- Task: carry the free end of a pool robot's brush shaft in a plain bush.
- Datum: the shaft's end face; outward is positive (mm).
- Shaft: 8 across, 7 over its flat, tapped M4 in the end. An M4 x 10 pan-head screw goes in from outside.
- Bush: acetal, bore 14, from -18 to -6, with a flange 22 across at its outer end. Nothing else keeps it from creeping out of its seat.
- A gear ring turns round this place. From -2 outward, stay within 12 of the axis.
- 92 rpm, about 10 N sideways; wet, with fine sand, and never greased.
- The owner takes it off to change the brush.
- One for each robot, 40,000 a year.

Wet running without grease would point to acetal. The load is small: 10 / (14 x 12) = 0.06 MPa. But the bush is acetal too, and without grease acetal wears fast on acetal, even at a small load. So the journal is PBT, moulded in one piece: it runs well on acetal, and hardly swells in water. The grade is unfilled, since glass fibres would scour the bush.

- The hub is 13.8 mm across at its outer end and tapers by 0.6° for the mould, so it has 0.2 to 0.5 mm of play in the bush. It ends 1 mm beyond it.
- A collar of 16.4 mm stands 0.5 mm off the bush's flange. It is wider than the bore, so the bush can't walk out.
- A D-shaped bore takes the shaft's flat, with a lead-in at the inner end and the close fit at the outer.
- A 3 mm end wall stops on the shaft's face and takes the screw.
- The end flange is 22 mm across and clears the gear ring by 1 mm. The mould parts under it.

The part in build123d (millimetres):

```python
"""Brush journal, of unfilled PBT: its bush is acetal."""

import math
from build123d import *

DRAFT = 1
LEAST_DRAFT = 0.6
PLAY = 0.2
LEAD_IN = 0.5
SMALL_SCREW, SCREW, LARGE_SCREW = 2.9, 3.5, 3.9  # thread-forming screws, A4
CLEAR = {SMALL_SCREW: 3.2, SCREW: 3.9, LARGE_SCREW: 4.3, 3: 3.2, 4: 4.3}
SHAFT_D = 8
SHAFT_FLAT = 7
PINION_HUB = 19
PINION_FLOOR = 3
BUSH_BORE = 14
BUSH_FLANGE = 22
COLLAR_D, COLLAR_L = 16.4, 5.5  # it keeps the bush in its seat
UP = (0, 0, 1)


def tan(degrees):
    return math.tan(math.radians(degrees))


def stack(sections, plane=Plane.XY):
    """A ruled solid through (wire, height) sections."""
    return Solid.make_loft([plane.offset(height).location * wire for wire, height in sections], ruled=True)


def peg(at, way, d, length, draft=DRAFT):
    """A round boss or hole, d across where it starts, narrowing by draft."""
    if not draft:
        return Solid.make_cylinder(d / 2, length, Plane(at, z_dir=way))
    return Solid.make_cone(d / 2, d / 2 - length * tan(draft), length, Plane(at, z_dir=way))


def turned(profile, plane=Plane.XY):
    """A solid of revolution through (radius, height) corners."""
    return plane.location * Solid.revolve(Face(Wire.make_polygon([(r, 0, z) for r, z in profile])), 360, Axis.Z)


def d_bore(start, end, play=0.05):
    """The bore for a shaft of 8 with its flat toward +x: it has a lead-in at start, and fits at end."""
    way, taper, sections = math.copysign(1, end - start), abs(end - start) * tan(LEAST_DRAFT), []
    for out, z in ((taper + LEAD_IN, start), (taper, start + way * LEAD_IN), (0, end)):
        r, flat = (SHAFT_D + play) / 2 + out, SHAFT_FLAT - (SHAFT_D - play) / 2 + out
        half = math.sqrt(r * r - flat * flat)
        sections.append((Wire([Edge.make_three_point_arc((flat, half), (-r, 0), (flat, -half)), Edge.make_line((flat, -half), (flat, half))]), z))
    return stack(sections)


def journal():
    """The hub that runs in a bush; z = 0 is the end of the shaft."""
    r, taper, collar = (BUSH_BORE - PLAY) / 2, (PINION_HUB - COLLAR_L) * tan(LEAST_DRAFT), COLLAR_D / 2
    return turned([(0, -PINION_HUB), (r - taper - LEAD_IN, -PINION_HUB), (r - taper, LEAD_IN - PINION_HUB), (r, -COLLAR_L), (collar - 0.1, -COLLAR_L), (collar, 0), (collar, PINION_FLOOR), (0, PINION_FLOOR)])


with BuildPart() as hub:
    add(journal())
    with BuildSketch():
        Circle(BUSH_FLANGE / 2)
    extrude(amount=PINION_FLOOR)
    add([d_bore(-PINION_HUB, 0), peg((0, 0, -1), UP, CLEAR[4], 6, 0)], mode=Mode.SUBTRACT)

result = hub.part
```
